Until a new caliper is fitted, its hose port has to be kept clean in the box and on the shelf. The port is an M10 x 1 thread, 8 mm deep, with a 10.5 mm counterbored mouth in a flat boss 18 mm across. The closure goes in by a straight push at the end of assembly, comes out by hand in the workshop, and must leave no chips in the thread. It holds no pressure and is thrown away after use; 20,000 a year are needed.

For something used once, the cheapest closure is a small moulding that is pushed rather than screwed in. I choose TPE, injection moulded: it gives way to the thread's crests instead of shedding chips.

The body is 10.3 mm across, 0.3 mm over the thread, and 5 mm long, so it stays clear of the port's bottom. It is a hollow cup, open to the outside, with walls of about 1.2 mm. The even wall cools evenly in the mould and lets the cup squeeze inward as it enters.

A 13 mm flange covers the counterbored mouth, stops the plug at the right depth and gives a fingernail an edge to lift. The mould's gate is on the closed end, hidden in the port.

CAD program (FreeCAD, mm):

```python
"""Inlet plug."""

import FreeCAD as App
import Part
from FreeCAD import Vector

PORT_D = 10
PLUG_D, PLUG_T, PLUG_L, PLUG_GRIP = 13, 1.2, 5, 0.3

PLUG_R = (PORT_D + PLUG_GRIP) / 2
PLUG_INSIDE = [(PLUG_R - PLUG_T, -PLUG_T), (PLUG_R - PLUG_T - 0.1, PLUG_L - PLUG_T), (0, PLUG_L - PLUG_T)]
PLUG_OUTSIDE = [(0, PLUG_L), (PLUG_R, PLUG_L), (PLUG_R, 0), (PLUG_D / 2, 0), (PLUG_D / 2, -PLUG_T)]


def circles_at(shape, z):
    return [
        e for e in shape.Edges
        if isinstance(e.Curve, Part.Circle) and abs(e.Curve.Center.z - z) < 1e-4
    ]


points = [Vector(x, 0, z) for x, z in PLUG_INSIDE + PLUG_OUTSIDE]
profile = Part.Face(Part.makePolygon(points + points[:1]))
plug = profile.revolve(Vector(0, 0, 0), Vector(0, 0, 1), 360)
plug = plug.makeFillet(0.5, circles_at(plug, PLUG_L - PLUG_T))
result = plug.makeFillet(0.6, circles_at(plug, PLUG_L))

Part.show(result)
```
